Please design the gear on the motor shaft of a small robot's wheel drive. The shaft is 2 mm, knurled to 2.04 from 2.3 to 7.3 mm in front of the motor's mounting face, where it ends. The motor's boss stands 1.7 mm proud of that face. The gear is fitted to the motor first, and both then go through an 8.1 mm hole.

It drives an acetal wheel of 53 teeth, module 0.5, 20° pressure angle, profile shift -0.35, on an axis 16.25 mm away. That wheel's teeth lie between 2.8 and 6.8 mm from the motor's face. The motor runs at up to 8,400 rpm and gives 9 mN m steadily, 30 mN m at its peak. There is grease. Yearly need: 4,000.

The centre distance settles the tooth count: 2 x 16.25 / 0.5 - 53 = 12. Twelve teeth at 20° would be undercut, so the profile is shifted by +0.35. That is above the 0.30 needed to avoid it, and matches the wheel's -0.35, so the centres stay as given.

The tip circle is then 7.35 mm, which passes the 8.1 mm hole. Between tooth root and bore there is 1.55 mm of metal. A plastic wall that thin would creep under the press fit and let go, so the gear is free-cutting brass with a reamed 2 mm bore, pressed on the knurl.

It is 5 mm long and covers the wheel's 4 mm face with 0.5 mm over at each end. At 30 mN m the tooth force is only 0.030 / 0.003 = 10 N. The blank is turned, then hobbed, with teeth 0.06 mm thin for backlash.

CAD program (FreeCAD, mm):

```python
"""Pinion. Z runs along the shaft toward the motor, whose mounting face lies at z = 12.5."""

from math import acos, cos, pi, radians, sin, tan
import FreeCAD as App
import Part
from FreeCAD import Vector

STAGES = [(0.8, 54, 15), (0.6, 48, 12), (0.5, 53, 12)]  # module, wheel, pinion, from the axle on: 63.6 to 1
SHIFT = 0.35
THINNING = 0.06
PINION_Z = (5.2, 10.2)
MOTOR_SHAFT = 2


def teeth(module, count, shift, start):
    """An involute gear of 20 degrees, with a tooth at the angle start."""
    pitch, pressure = module * count / 2, radians(20)
    base, tip, root = pitch * cos(pressure), pitch + module * (1 + shift), pitch - module * (1.25 - shift)
    foot = max(base, root)

    def flank(r, middle, side):
        roll = acos(min(base / r, 1))
        half = (module * (pi / 2 + 2 * shift * tan(pressure)) - THINNING) / 2 / pitch + tan(pressure) - pressure - tan(roll) + roll
        angle = radians(middle) + side * half
        return Vector(r * cos(angle), r * sin(angle), 0)

    edges, step = [], 360 / count
    for middle in (start + k * step for k in range(count)):
        up, down = ([flank(r, middle, side) for r in (foot, (foot + tip) / 2, tip)] for side in (-1, 1))
        edges += [Part.Arc(*up).toShape(), Part.makeLine(up[2], down[2]), Part.Arc(*down[::-1]).toShape()]
        gap = [down[0], flank(foot, middle + step, -1)]
        if root < base:
            gap[1:1] = [flank(root, middle, 1), flank(root, middle + step, -1)]
        edges += [Part.makeLine(a, b) for a, b in zip(gap, gap[1:])]
    return Part.Face(Part.Wire(edges))


def pinion_teeth(stage):
    module, _, count = STAGES[stage]
    return teeth(module, count, SHIFT, 180)


z0, z1 = PINION_Z
pinion = pinion_teeth(2).translated(Vector(0, 0, z0)).extrude(Vector(0, 0, z1 - z0))
pinion = pinion.cut(Part.makeCylinder(MOTOR_SHAFT / 2, z1 - z0, Vector(0, 0, z0)))

result = pinion
Part.show(result)
```
